If a rope is cut in the mast of a car-charging post, a 5.3 kg counterweight falls 1.31 m, and this part has to stop it through a buffer 35 mm across, with an estimated peak of 4 kN on one side alone. It is lowered from the mast's top onto two 8 mm pins that run from front to back, 36 mm off the axis; the bore has flat walls 37 mm in front and 40 mm behind, side arcs of 57 mm radius centred 12 mm out, guide ribs 3 mm thick, 43 mm out, with tips 19 mm from the middle plane, and front ribs 4.5 mm high, 18 to 32 mm out. The weights hang 16 to 67.5 mm out, a 4 mm rope with an 8 mm ball lifts everything out along the axis, and 4,000 are made a year for outdoor use.

The fall brings 5.3 × 9.81 × 1.31 = 68 J onto one buffer, while the shelf only rests on its pins. The buffers' cups are therefore centred 32 mm off the axis, inside the pins at 36 mm, so that one weight alone can't tip it.

With the load so close to a pin, that pin takes 4,000 × 68 / 72 = 3.8 kN. A deep rib lies along each pin and ends less than 2 mm from the mast's walls, to lead the force to the pin's ends; a drop test must prove it.

A 3 mm plate joins the ribs, stiffened underneath by a hollow beam 10 mm deep. Grooves in the plate pass the guide ribs with 1.5 mm of play. A 5 mm hole in the middle takes the rope and holds its ball.

Glass-filled nylon is tough and doesn't rust at the mast's wet foot. A two-plate mould is enough.

The model, in build123d:

```python
"""Weight shelf. A plate on a hollow beam; its two cross ribs reach the mast's walls, so that a falling weight loads the studs in shear."""

from math import radians, sqrt, tan
from build123d import *

SIDES = (1, -1)
WALL, DRAFT, RIB, RIB_DRAFT, ROOT_R = 3, 1, 1.8, 0.6, 0.7  # mouldings
LOW = (Align.CENTER, Align.CENTER, Align.MIN)
MAST_HALF_W = 72
MAST_HALF_D = 43
MAST_R = 60
MAST_WALL = 3
SIGN_BED = 40
WEIGHT_X, RIB_T, RIB_TIP = 43, 3, 19  # guide ribs
WEIGHT_HALF = 28
WEIGHT_PLAY = 1.5
ROPE_HOLE = 5
REST_X = 36
REST_RIB = 3.6
SHELF_H, SHELF_PLAY, SHELF_BEAM = 26, 0.5, (58, 14, 10, 2.2)  # beam: half length, half width, depth, wall
BUFFER_X, BUFFER_CUP = 32, 5  # inside the studs, so that one weight alone doesn't tip the shelf
BUFFER_D = 35


def lean(length, angle=DRAFT):
    return length * tan(radians(angle))


def rounds(places, z0, z1, d, mode=Mode.ADD):
    with Locations(*[(p if isinstance(p, Location) else Pos(*p)) * Pos(0, 0, (z0 + z1) / 2) for p in places]):
        Cylinder(d / 2, abs(z1 - z0), mode=mode)


def holes(places, z0, z1, d):
    rounds(places, z0, z1, d, Mode.SUBTRACT)


def bosses(places, root, tip, d, mode=Mode.ADD, draft=RIB_DRAFT):
    """Drafted bosses or cored holes, d across at the tip."""
    radii = (d / 2 + lean(abs(tip - root), draft), d / 2)[::1 if tip > root else -1]
    with Locations(*[(p if isinstance(p, Location) else Pos(*p)) * Pos(0, 0, min(root, tip)) for p in places]):
        Cone(*radii, abs(tip - root), align=LOW, mode=mode)


def rect(x0, x1, y0, y1, r=0):
    with BuildSketch() as sketch:
        with Locations(((x0 + x1) / 2, (y0 + y1) / 2)):
            Rectangle(abs(x1 - x0), abs(y1 - y0))
        if r:
            fillet(sketch.vertices(), r)
    return sketch.sketch


def outline(points, r=0):
    area = sum(a[0] * b[1] - a[1] * b[0] for a, b in zip(points, [*points[1:], points[0]]))
    with BuildSketch() as sketch:
        Polygon(*(points if area > 0 else points[::-1]), align=None)
        if r:
            fillet(sketch.vertices(), r)
    return sketch.sketch


def drawn(sketch, root, tip, draft=DRAFT, mode=Mode.ADD, on=Plane.XY):
    """Extrudes a sketch from root to tip, narrowing toward the tip."""
    plane = on.offset(root)
    extrude(plane * sketch, abs(tip - root), dir=plane.z_dir * (1 if tip > root else -1), taper=draft, mode=mode)


def ribs(lines, root, tip, t=RIB, mode=Mode.ADD):
    """Drafted ribs, t thick at the root, each from one (x, y) to another."""
    for start, end in lines:
        run = Vector(end) - Vector(start)
        drawn(rect(0, run.length, -t / 2, t / 2), root, tip, RIB_DRAFT, mode, Plane(start, x_dir=run, z_dir=(0, 0, 1)))


def blend(part, z, r=ROOT_R):
    """Rounds the roots of the ribs and bosses that stand clear of the rim on the floor at height z."""
    floors = part.faces().filter_by(Plane.XY).filter_by_position(Axis.Z, z - 0.01, z + 0.01).sort_by(lambda face: face.bounding_box().diagonal)
    roots = [wire for wire in floors[-1].inner_wires()] + [face.outer_wire() for face in floors[:-1]]
    fillet([edge for wire in roots for edge in wire.edges()], r)


def barrel(inset, front, back):
    """The mast's two side arcs, cut off flat in front and behind."""
    r, centre = MAST_R - inset, MAST_HALF_W - MAST_R
    a, b = (centre + sqrt(r * r - y * y) for y in (front, back))
    with BuildSketch() as sketch:
        with BuildLine():
            Line((-a, front), (a, front))
            RadiusArc((a, front), (b, back), -r)
            Line((b, back), (-b, back))
            RadiusArc((-b, back), (-a, front), -r)
        make_face()
    return sketch.sketch


def rib_grooves(sides, z0, z1):
    half, floor = RIB_T / 2 + WEIGHT_PLAY, RIB_TIP - WEIGHT_PLAY
    for x in (s * WEIGHT_X for s in sides):
        for s in SIDES:
            drawn(outline([(x - half, s * floor), (x + half, s * floor), (x + half + 1, s * 30), (x - half - 1, s * 30)], 2), z0, z1, 0, Mode.SUBTRACT)


(x, y, deep, t), under = SHELF_BEAM, SHELF_H - WALL
front, back, cups = MAST_WALL + SHELF_PLAY - SIGN_BED, MAST_HALF_D - MAST_WALL - SHELF_PLAY, [(s * BUFFER_X, 0) for s in SIDES]
with BuildPart() as shelf:
    drawn(barrel(MAST_WALL + SHELF_PLAY, -WEIGHT_HALF, WEIGHT_HALF), SHELF_H, under, 0)
    rib_grooves(SIDES, 0, SHELF_H)
    for s in SIDES:
        drawn(rect(s * REST_X - REST_RIB, s * REST_X + REST_RIB, front, back, 1), SHELF_H, under, 0)
    drawn(rect(-x, x, -y, y, 6), under, under - deep)
    drawn(rect(t - x, x - t, t - y, y - t, 6 - t), under - deep, under, mode=Mode.SUBTRACT)
    ribs([((s * REST_X, front + 1), (s * REST_X, back - 1)) for s in SIDES], under, 0, REST_RIB)
    blend(shelf, under)
    bosses(cups, SHELF_H, SHELF_H + BUFFER_CUP, BUFFER_D + 4)
    bosses(cups, SHELF_H + BUFFER_CUP, SHELF_H, BUFFER_D + 0.4, Mode.SUBTRACT)
    holes([(0, 0)], 0, SHELF_H, ROPE_HOLE)

result = shelf.part
```
